At the rear of each rubber track on a 1,200 kg carrier, a free-running wheel turns the track round and keeps it in line. Design the disc that forms this wheel's rim; its hub is a separate part.

- The track's steel cores must run at 105 mm from the wheel's axis.
- Beside the rim, two rows of guide horns leave a gap of 30 mm. The track may wander no more than 3 mm either way on the disc.
- The hub has a seat 70.1 mm across and 25 long, with an 80 mm flange at one end. The disc must stay tight on it without screws.
- Radial load up to 18.5 kN, when a stone is caught in the track.
- Mud packs between horns and wheel; low mass is welcome.
- Quantity: 300 a year.

Running the disc between the horns lets one part carry and guide the track. At 25 thick in the 30 gap, it has 2.5 play each way, inside the 3 allowed.

It is S355, plasma-cut with stock left on rim and bore. Both are then turned, to 210 and 70.0, so that they run true to each other. The bore is 0.1 smaller than the hub's seat and is pressed on up to the flange. A 1 mm chamfer at each end starts it straight. Zinc plating protects the faces.

Six 40 mm holes on a 146 circle let mud out and save 1.5 kg. They leave 12 mm to the rim, 18 to the bore and 33 between neighbours. The rim is weakest over a hole, where it spans 40 and is 12 deep. Even the whole load there gives 18,500 x 40 / 8 / 600 = 154 MPa.

The part in FreeCAD (millimetres):

```python
"""Idler disc."""

import math
import FreeCAD as App
import Part
from FreeCAD import Vector

CORE_R = 105
IDLER_D, IDLER_T, IDLER_HOLE_D, IDLER_HOLE_PCD, IDLER_HOLES = 2 * CORE_R, 25, 40, 146, 6  # the disc runs close between the horns and guides the track
IDLER_HUB_D = 70


def disc(d, z0, z1, at=(0, 0)):
    return Part.makeCylinder(d / 2, z1 - z0, Vector(at[0], at[1], z0))


def circle_of(pcd, count, start=0):
    turns = [math.radians(start + 360 * k / count) for k in range(count)]
    return [(pcd / 2 * math.cos(a), pcd / 2 * math.sin(a)) for a in turns]


IDLER_WINDOWS = circle_of(IDLER_HOLE_PCD, IDLER_HOLES, 40)

bore, half = IDLER_HUB_D / 2, IDLER_T / 2
wheel = disc(IDLER_D, -half, half).cut(disc(IDLER_HUB_D, -half, half))

# Chamfer both ends of the bore
bore_edges = [e for e in wheel.Edges
              if isinstance(e.Curve, Part.Circle) and abs(e.Curve.Radius - bore) < 1e-6]
wheel = wheel.makeChamfer(1, bore_edges)

wheel = wheel.cut([disc(IDLER_HOLE_D, -half, half, at) for at in IDLER_WINDOWS])

result = wheel
Part.show(result)
```
